On a small welding lathe, this part is one of two ways that guide and hold a hand-moved tailstock.

1. It is welded to a steel bar 635 mm long, whose sides lie 57 and 74 mm from the bed's centre line.
2. Tenons under the tailstock, 4 mm deep, run between the two ways. Their sides are 47.95 mm from the centre line, and they may have about 0.05 mm of play a side.
3. The tailstock's flat foot rests on top, out to 72 mm.
4. A clamp plate 70 mm long, its edge 55 mm from the centre line, pulls up from below with 2.5 kN on each way.
5. Weld spatter and dust are normal; the tailstock is moved a few times a day.
6. Make 120 a year.

The strip has to be a bearing face, a guide edge and a clamping lip at once. A plain rectangle, 635 × 26 × 6 mm, does all three. From the bar's outer side at 74 mm, 26 mm of width brings the inner edge to 48 mm, which gives the tenon its 0.05 mm.

The edge overhangs the bar by 9 mm, and the clamp plate bears on 7 mm of that. The foot backs the lip from above. Even unbacked, it would see only 2500 × 5.5 / (70 × 6² / 6) = 33 MPa. The 6 mm thickness also guides the 4 mm tenon over its full depth.

I saw it from S355 flat bar, and grind tops and edges of both strips in one set-up after welding, since the heat will bend them. It is not hardened, so it will wear slowly; hand use allows that.

CAD program (build123d, mm):

```python
"""Way strip. Its inner edge guides the tailstock, and overhangs the bar as a lip for the clamp plate.

y = 0 is the strip's own middle, 61 mm from the bed's centre line; z = 0 is its underside, on the bar.
"""

from build123d import *

BED_L = 1100
WAY_START = 465
WAY_W = 26
WAY_T = 6
WAY_L = BED_L - WAY_START


def both(half, middle=0):
    return middle - half, middle + half


def block(x, y, z, mode=Mode.ADD):
    with Locations((sum(x) / 2, sum(y) / 2, sum(z) / 2)):
        Box(abs(x[1] - x[0]), abs(y[1] - y[0]), abs(z[1] - z[0]), mode=mode)


with BuildPart() as strip:
    block((0, WAY_L), both(WAY_W / 2), (0, WAY_T))

result = strip.part
```
